This part carries a potentiometer and two limit switches at the end of a slowly turning shaft. Datum: the shaft's axis; x and y lie in the part's plane.

On the inner side:
- Two M4 spacers at x 19.45, y ±19.45, which hold the part.
- Two roller switches, each with two M2 screws at x -0.25 and -9.75, on y 28 and -28. Their bodies and terminals span x -18.5 to 8.5 and reach 30.5 mm from the axis. Each must be adjustable by 1 mm toward and away from the shaft.
- A cam on the shaft, which works both rollers. It turns 0.5 mm from the plate, and its lobe reaches 14.5 mm from the axis and passes x -14.5, y 0.

On the outer side:
- A potentiometer with a 4 mm flange, 40 x 12 mm, held by M3 x 6 screws at x ±16, y 0. Its 10 mm rotor turns with the 6 mm shaft.

Forces are a few newtons, the air is dry, and we build 600 a year.

Everything mounts on one plane, so a flat plate does the job: 50 x 66 mm, offset 2 mm in x to reach round the spacers and the switches' terminals.

The switch holes are slots, 2.4 mm wide with 2 mm of travel, pointing at the shaft. They give the 1 mm of trim each way and leave 2.8 mm of metal to the edge. An 11 mm centre hole passes the shaft and clears the potentiometer's rotor.

The potentiometer's screws have 2 mm left after its flange. A 2 mm steel plate, tapped M3, takes just that: four turns of thread, enough for a part that only resists its own friction. With nuts on the inner side, the cam's lobe would strike the one at x -16. The spacers get plain 4.5 mm holes.

Mild steel holds these short threads better than aluminium would, and zinc keeps it from rusting. The laser cuts the outline and slots; the M3 holes are drilled and tapped afterwards.

The model, in build123d:

```python
"""Sensor plate. Each switch is set in its slots to open 2 degrees past the shaft's working range; 1 mm there is about 5 degrees. The cam's lobe lifts a roller 2.8 mm."""

import math
from build123d import *

CLEARANCE = {2: 2.4, 3: 3.4, 4: 4.5, 5: 5.5, 6: 6.6, 8: 9}  # ISO 273, medium
CASE_PCD = 55
SENSOR_T = 2
SENSOR_PLATE = (50, 66)
SWITCH_R = 28
SWITCH_AT = 5
SWITCH_HOLES = 9.5
SWITCH_TRIM = 1
POT_HOLES = 32
POT_ROTOR = 10


def polar(r, angle, x=0.0, y=0.0):
    return x + r * math.cos(math.radians(angle)), y + r * math.sin(math.radians(angle))


SWITCH_SCREWS = [(i * SWITCH_HOLES / 2 - SWITCH_AT, j * SWITCH_R) for j in (1, -1) for i in (-1, 1)]
POT_SCREWS = [(i * POT_HOLES / 2, 0) for i in (-1, 1)]
SPACERS = [polar(CASE_PCD / 2, angle) for angle in (-45, 45)]

with BuildPart() as plate:
    with BuildSketch():
        with Locations((2, 0)):
            RectangleRounded(*SENSOR_PLATE, 5)
        with Locations(*SWITCH_SCREWS):
            SlotCenterToCenter(2 * SWITCH_TRIM, CLEARANCE[2], rotation=90, mode=Mode.SUBTRACT)
    extrude(amount=SENSOR_T)
    for spots, d in (([(0, 0)], POT_ROTOR + 1), (SPACERS, CLEARANCE[4]), (POT_SCREWS, 3)):
        with Locations(*spots):
            Hole(d / 2)

result = plate.part
```
